Two rails form the foot of a 5.5 kg haptic device on a dry classroom bench; their centre lines cross at 44°, and distances run along the rail from that crossing. On top, a joining plate has 6.6 mm holes at 49 and 74 mm, and a 30 mm square upright stands centred at 133 mm between two corner brackets with 6.6 mm holes at 100 and 166 mm, while 20 mm feet sit underneath at 52 and 725 mm. A hand on the handle can put 18 N·m fore and aft into the rail at the upright, the user may want to clamp the rail to the bench or shift the upright, and a school workshop makes ten a year.

Everything bolted goes on the top face, and the upright may have to move, so a slotted section saves all drilling. I take 30 × 30 mm aluminium profile with 8 mm slots: it matches the upright's width, M6 hammer nuts fit it anywhere, and the side slots take bench clamps. A flat bar of 30 × 5 mm would see up to 18,000 / 125 = 144 MPa and sag between the feet.

The rail starts 38 mm from the crossing. There the inner corners of two square-cut ends just miss each other, by about 0.65 mm, so no mitre is needed. It is 710 mm long and ends at 748 mm, 13 mm beyond the front foot's edge. One saw cut at each end is all the work.

The part in build123d (millimetres):

```python
"""Base rail. Z runs along it from its rear end, which lies 38 mm from the crossing of the centre lines."""

from build123d import *

PROFILE = 30
PROFILE_CORNER = 2
SLOT_OPENING, SLOT_LIP, SLOT_WIDTH, SLOT_WALL, SLOT_DEPTH = 8.2, 2.1, 16.5, 4.5, 9
CORE_HOLE, CORNER_HOLE, CORNER_HOLE_PITCH = 6.8, 4.2, 23.2
RAIL_LENGTH = 710


def profile_section():
    face = PROFILE / 2
    floor = SLOT_WIDTH / 2 - (SLOT_DEPTH - SLOT_WALL)
    side = [(face, SLOT_OPENING / 2), (face - SLOT_LIP, SLOT_OPENING / 2), (face - SLOT_LIP, SLOT_WIDTH / 2), (face - SLOT_WALL, SLOT_WIDTH / 2), (face - SLOT_DEPTH, floor)]
    with BuildSketch() as section:
        RectangleRounded(PROFILE, PROFILE, PROFILE_CORNER)
        with PolarLocations(0, 4):
            Polygon(*side, *[(x, -y) for x, y in reversed(side)], align=None, mode=Mode.SUBTRACT)
        Circle(CORE_HOLE / 2, mode=Mode.SUBTRACT)
        with GridLocations(CORNER_HOLE_PITCH, CORNER_HOLE_PITCH, 2, 2):
            Circle(CORNER_HOLE / 2, mode=Mode.SUBTRACT)
    return section.sketch


with BuildPart() as rail:
    extrude(profile_section(), RAIL_LENGTH)

result = rail.part
```
